RF and high voltage may come on only when a chamber's door is shut. A plunger switch beside the door reports this, and needs a bracket on the chamber's flange.

Datum: the flange's top left corner, at the sealing face.

- Flange: 22 thick. The bracket sits on its left edge, which can be tapped.
- Switch: M12 bush with a 3 mm nut in front, body 17 wide and 26 high behind. Its axis runs front to back, 17 left of the edge and 25 below the top.
- The shut door's striker stops 6 in front of the sealing face. The plunger's tip must then be 12 in front of the switch's body, pressed in by 4.
- A cabinet panel begins 34 left of the flange's edge. Flush with its end, a welded frame upright stands 7 to 27 behind the sealing face.
- The only load is the plunger's spring.
- The bracket must go on and come off from the left with the switch fitted.

12 a year, in dry air.

One face has to lie on the flange's edge and another square to it, facing the door, so the bracket is an angle. At twelve a year it is laser-cut from 2 mm sheet and bent once. 304 needs no paint.

The switch's body bears on the back of the sheet, 6 behind the sealing face. With the striker 6 in front, that makes the 12 the plunger needs, and the 3 mm nut stays clear of the striker.

That leg reaches 31 out, which supports the whole nut and leaves 3 to the cabinet panel. Its hole is 12.2 for the M12 bush. The other leg is 16 deep and covers the flange's edge from 4 to 20 behind the sealing face, so it never stands past the back.

The bracket is 66 high because its two M3 screws straddle the switch. At 52 apart, one sits above the 26 mm body and one below, so the body hides neither. A straight screwdriver doesn't reach them, though: the frame upright is 34 from the flange's edge, and 2 of sheet and 2.4 of pan head leave 29.6. They take an offset screwdriver, used while the cabinet panels are off.

The upright also limits the way off to the left. The switch's body reaches 25.5 out, so with the switch fitted the bracket moves only 8.5 before the body meets the upright. That frees it from the flange's edge, but it can't go on straight to the left: it comes out to the front, with the chamber's door open, and goes on the same way.

CAD program (build123d, mm):

```python
"""Switch bracket. The origin lies on the flange's left edge, 33 below its top and 4 behind the sealing face; x runs to the right, y up and z to the front."""

from build123d import *

ORIGIN = Location()
FRONT = Rot(90, 0, 0)
LEFT = Rot(90, -90, 0)
BOTH = (-1, 1)


def within(at, places):
    """The places as the piece that stands at `at` sees them."""
    return [at.inverse() * place for place in places]


def length(span):
    return span[1] - span[0]


CLEAR = {3: 3.4, 4: 4.5, 5: 5.5, 6: 6.6, 8: 9, 10: 11}
SHEET = 2
CHAMBER_D = 500
AXIS_X, FACE_Y, AXIS_Z = 662, 15, 1290
AXIS_Y = FACE_Y + CHAMBER_D / 2
CENTRE = Pos(AXIS_X, AXIS_Y, AXIS_Z)
MOUTH = CENTRE * FRONT * Pos(0, 0, CHAMBER_D / 2)
DOOR_X = (-325, 285)
DOOR_H = 660
ANGLE_W, ANGLE_H = 31, 66
SWITCH_BRACKET = MOUTH * Pos(DOOR_X[0], (DOOR_H - ANGLE_H) / 2, -4)
ANGLE_HOLES = [Pos(-SHEET, s * 26, -11) * LEFT for s in BOTH]
DOOR_SWITCH = SWITCH_BRACKET * Pos(-17, 8, 0)
CUT = Mode.SUBTRACT
HANGING = (Align.CENTER, Align.CENTER, Align.MAX)


def about(size):
    return (-size / 2, size / 2)


def drill(places, d, depth):
    """Holes from each place down its own z axis."""
    with Locations(*places):
        Cylinder(d / 2, depth, align=HANGING, mode=CUT)


def folded(line, t, zs, at=ORIGIN):
    """Sheet of thickness t to the left of a line with square corners, bent to an inside radius of t."""
    points = [Vector(p) for p in line]
    ways = [(b - a).normalized() for a, b in zip(points, points[1:])]
    lefts = [Vector(-way.Y, way.X) * t for way in ways]
    others = [p + a + b for p, a, b in zip(points, [Vector(), *lefts], [*lefts, Vector()])]
    with BuildSketch(Plane(at).offset(zs[0]), mode=Mode.PRIVATE) as section:
        Polygon(*points, *others[::-1], align=None)
        for k in range(1, len(ways)):
            inner, outer = (others[k], points[k]) if ways[k - 1].cross(ways[k]).Z > 0 else (points[k], others[k])
            fillet(section.vertices().sort_by_distance(inner)[0], t)
            fillet(section.vertices().sort_by_distance(outer)[0], 2 * t)
    extrude(section.sketch, length(zs), dir=Plane(at).z_dir)


switch = True

with BuildPart() as angle:
    folded([(0, -16), (0, 0), (-ANGLE_W, 0)], SHEET, about(ANGLE_H), FRONT)
    drill(ANGLE_HOLES, CLEAR[3], SHEET)
    if switch:
        drill(within(SWITCH_BRACKET, [DOOR_SWITCH]), 12.2, SHEET)

result = angle.part
```
